- The user's fingers turn this part to close a vacuum tube coupling; it must press with 500 N for no more than 2.5 N m.
- It runs on a stainless 316L body with a male 1-3/8-20 UN thread (34.925 x 1.27), 12 mm long, ending at the body's end face. That face is the datum. Below the thread the body narrows at 45° to a 31.2 mm neck.
- It pushes on a loose stainless sleeve round the tube. The sleeve's flat top runs from 26.5 to 32.8 mm diameter and stands 3.1 above the datum at first contact, 2.3 at the metal stop. The part must slip on it, and back off 1.5 mm from contact to admit a tube.
- The tube, 25.4 ± 0.13, passes through.
- Abuse: 10 N m by a strong hand.
- Room: 44 mm diameter, because of bolt washers; no lower than 18 below the datum, because of spanners.
- No grease, no zinc; bakes at 150 °C; 600 needed yearly.

Friction decides whether fingers are enough. With thread and lip at 0.1, 500 N takes 500 × 3.65 mm = 1.8 N m; dry stainless at 0.3 would take 5.3. Grease and brass are excluded, so I use 316L with 15 µm of bonded PTFE film on the thread and under the lip.

It is turned from bar: knurled, bored and threaded, then reversed to face the top. A relief 3 mm wide and 35.2 across lets the threading tool run out under the lip. The 12 mm of thread left keeps about seven turns engaged even when open.

The lip is 2.5 mm thick with a 25.8 mm mouth. At 10 N m it carries about 2,740 N, which is 67 MPa in bending.

The grip is a straight knurl 7 mm long on 39.6 mm, proud of the 38.1 mm skirt so that the wheel can run out. At 17.5 mm long, the nut reaches 12.7 mm below the body's end at the stop, clear of the spanners.

The part in CadQuery (millimetres):

```python
"""Nut, lip up, measured from its open end. The datum, the body's end face, is at Z = 12.7 at the metal stop."""

import cadquery as cq

EDGE = 0.2  # broken edges
THREAD_D = 34.925
NUT_D, NUT_L, NUT_CHAMFER, SKIRT_D = 39.6, 17.5, 0.8, 38.1
MOUTH_D, LIP_T = 25.8, 2.5
KNURL_L, KNURL_TEETH, KNURL_DEPTH = 7, 150, 0.25
RELIEF_D, RELIEF_W = 35.2, 3  # thread relief under the lip

knurl_z = NUT_L - KNURL_L
lip_z = NUT_L - LIP_T

nut = (
    cq.Workplane("XZ")
    .polyline([
        (THREAD_D / 2 + EDGE, 0),
        (SKIRT_D / 2 - EDGE, 0),
        (SKIRT_D / 2, EDGE),
        (SKIRT_D / 2, knurl_z),
        (NUT_D / 2 - EDGE, knurl_z),
        (NUT_D / 2, knurl_z + EDGE),
        (NUT_D / 2, NUT_L - NUT_CHAMFER),
        (NUT_D / 2 - NUT_CHAMFER, NUT_L),
        (MOUTH_D / 2 + EDGE, NUT_L),
        (MOUTH_D / 2, NUT_L - EDGE),
        (MOUTH_D / 2, lip_z + EDGE),
        (MOUTH_D / 2 + EDGE, lip_z),
        (RELIEF_D / 2, lip_z),
        (RELIEF_D / 2, lip_z - RELIEF_W),
        (THREAD_D / 2, lip_z - RELIEF_W),
        (THREAD_D / 2, EDGE),
    ])
    .close()
    .revolve(360, (0, 0, 0), (0, 1, 0))
)

# straight knurl, 90 degree teeth
flank = 1.2 * KNURL_DEPTH
groove = cq.Workplane("XY").polyline([(0, 0), (flank, -flank), (flank, flank)]).close().extrude(KNURL_L).val()
grooves = (
    cq.Workplane("XY", origin=(0, 0, knurl_z))
    .polarArray(NUT_D / 2 - KNURL_DEPTH, 0, 360, KNURL_TEETH)
    .eachpoint(lambda loc: groove.moved(loc), useLocalCoordinates=True)
)

result = nut.cut(grooves)
```
